An air filter regulator hangs outside the base of a benchtop machine, where an operator turns its knob and reads its gauge. Design its holder, 300 a year.

Datum: the regulator's upright axis, at the height of the shoulder under its neck. The base's flat aluminium side is 27 mm from the axis. Its top edge is 2 mm below the datum, and a T-slot with a 4.5 mm neck runs along it 10.5 mm below the datum.

The neck is 20 mm across with a thread 8 mm long. It comes up from below and is held by a ring nut 5 mm high and 26 mm across. The body under the shoulder is 30 mm wide along the base and 27 mm across. A post starts 53 mm from the axis along the base.

Allow for a hand pressing down on the knob with 50 N. The air may carry some water, so it will get damp.

The neck limits the sheet: 8 mm of thread less a 5 mm nut leaves 3 mm at most. I use 2 mm stainless 304, which stands the damp without paint, laser-cut and bent once.

The upright leg lies on the base's side, 46 mm wide, with two 4.5 mm holes on the line of the T-slot, 32 mm apart. M4 screws pass through the slot's neck there and need threads in the metal behind it.

The level tongue carries the regulator in a 20.5 mm hole, 27 mm out. A 50 N push gives 50 x 27 = 1,350 N·mm at the bend, and a 46 x 2 mm section sees 44 N/mm². Outward the tongue tapers to 22 mm and its corners are rounded to 9 mm, because it sticks out where hands pass. About 5 mm of metal remains either side of the hole and nearly 4 mm in front of it, enough to seat the ring nut all round.

CAD program (CadQuery, mm):

```python
"""Regulator bracket. The brief's datum lies at x = 63, y = -222, z = 96; z points up, and the base's side is the plane y = -195."""

import cadquery as cq

CLEAR = {3: 3.4, 4: 4.5, 5: 5.5, 6: 6.6, 8: 9}
BASE_HALF = 195
SIDE_SLOTS_Z = (35.5, 85.5)
SHEET_T = 2
BEND_R = 2
REGULATOR_AT, REGULATOR_Z, REGULATOR_NECK, REGULATOR_HALF = (63, -222), 96, 20, 23
REGULATOR_LEGS = (-10, -19)

x, y = REGULATOR_AT
corner = (-BASE_HALF, REGULATOR_Z + SHEET_T)
inner = (-BASE_HALF - SHEET_T, REGULATOR_Z)
level_end = corner[0] + REGULATOR_LEGS[0]
upright_end = corner[1] + REGULATOR_LEGS[1]

# A sheet bent square
angle = (
    cq.Workplane("YZ", origin=(x, 0, 0))
    .polyline([
        corner,
        (level_end, corner[1]),
        (level_end, inner[1]),
        inner,
        (inner[0], upright_end),
        (corner[0], upright_end),
    ])
    .close()
    .extrude(REGULATOR_HALF, both=True)
    .edges(cq.selectors.NearestToPointSelector((x, *corner)))
    .fillet(BEND_R + SHEET_T)
    .edges(cq.selectors.NearestToPointSelector((x, *inner)))
    .fillet(BEND_R)
)

tongue = (
    cq.Workplane("XY", origin=(0, 0, REGULATOR_Z))
    .polyline([
        (x - REGULATOR_HALF, level_end),
        (x - 11, y - 14),
        (x + 11, y - 14),
        (x + REGULATOR_HALF, level_end),
    ])
    .close()
    .extrude(SHEET_T)
    .edges("|Z")
    .edges("<Y")
    .fillet(9)
    .faces(">Z")
    .workplane(origin=(x, y, 0))
    .hole(REGULATOR_NECK + 0.5)
)

result = (
    angle.union(tongue)
    .faces(">Y")
    .workplane(origin=(x, 0, SIDE_SLOTS_Z[1]))
    .pushPoints([(-16, 0), (16, 0)])
    .hole(CLEAR[4], SHEET_T)
)
```
